Between a cable of 6 to 13 mm and the plastic body of a gland, this part must keep out water at 5 bar from -30 to +80 °C and hold the cable by friction against a pull of 55 N. It sits in a ring-shaped seat 2 mm deep, whose outer wall is 17.1 mm across and whose inner lip is 14.1 mm across at the top and widens downward at 15 degrees to the axis; taking the lip's top as zero, twelve fingers round a 17.2 mm space reach up to +10 mm and close to about 9 mm across at their tips. Above them a nut's cone, 33 degrees to the axis, ends in a 13.5 mm hole at +15 mm and comes down by up to 8 mm; the part must be renewable from above, and 2,000,000 are needed a year.

A 13 mm cable has to slide in and a 6 mm one has to be gripped, so this is a soft sleeve with a 13.2 mm bore and a 1.95 mm wall. That fills the space inside the fingers with 0.05 mm to spare a side.

EPDM keeps its spring in water and at 80 °C. Compression moulding suits the plain shape, with the parting at the end faces so that no flash crosses a sealing band.

The foot is bevelled at 15 degrees like the lip but is 0.35 mm thicker than the seat. It therefore wedges on the lip before it reaches the floor and is pinched by 19 to 27 per cent when fully home. A 0.3 mm chamfer at its outer edge helps it enter.

The top stands at +11.5 mm, 1.5 mm above the finger tips, so that rubber and not plastic meets the cable there. Its outside narrows to 15.2 mm, at nearly the cone's angle, so the nut can press the sleeve down into its seat.

CAD program (CadQuery, mm):

```python
"""Seal. A thick sleeve, bevelled at both ends; z = 0 is level with the lip of its seat."""

import math
import cadquery as cq

CABLE_LEAD = 0.3  # chamfer at the foot's outer edge and at the top edge of the bore
SEAT_D, LIP_D, SEAT_DEPTH, LIP_ANGLE = 17.1, 14.1, 2, 15
FINGER_L = 10
SEAL_BORE = 13.2  # passes a 13 mm cable, EN 62444
SEAL_L, RIM_D = 11.5, 15.2  # as wide as its seat; the rim covers the finger tips and is bevelled like the cone
FOOT_SQUEEZE = 0.35  # drawn fully home; the bevelled foot wedges on the lip 1.3 mm above the seat's floor, and the cap drives it in


def slope(angle):
    return math.tan(math.radians(angle))


inner, outer, lip = SEAL_BORE / 2, SEAT_D / 2, LIP_D / 2 - FOOT_SQUEEZE
seal = (
    cq.Workplane("XZ")
    .polyline([
        (lip + SEAT_DEPTH * slope(LIP_ANGLE), -SEAT_DEPTH),
        (outer - CABLE_LEAD, -SEAT_DEPTH),
        (outer, -SEAT_DEPTH + CABLE_LEAD),
        (outer, FINGER_L),
        (RIM_D / 2, SEAL_L),
        (inner + CABLE_LEAD, SEAL_L),
        (inner, SEAL_L - CABLE_LEAD),
        (inner, (lip - inner) / slope(LIP_ANGLE)),
    ])
    .close()
    .revolve(360, (0, 0, 0), (0, 1, 0))
)

result = seal
```
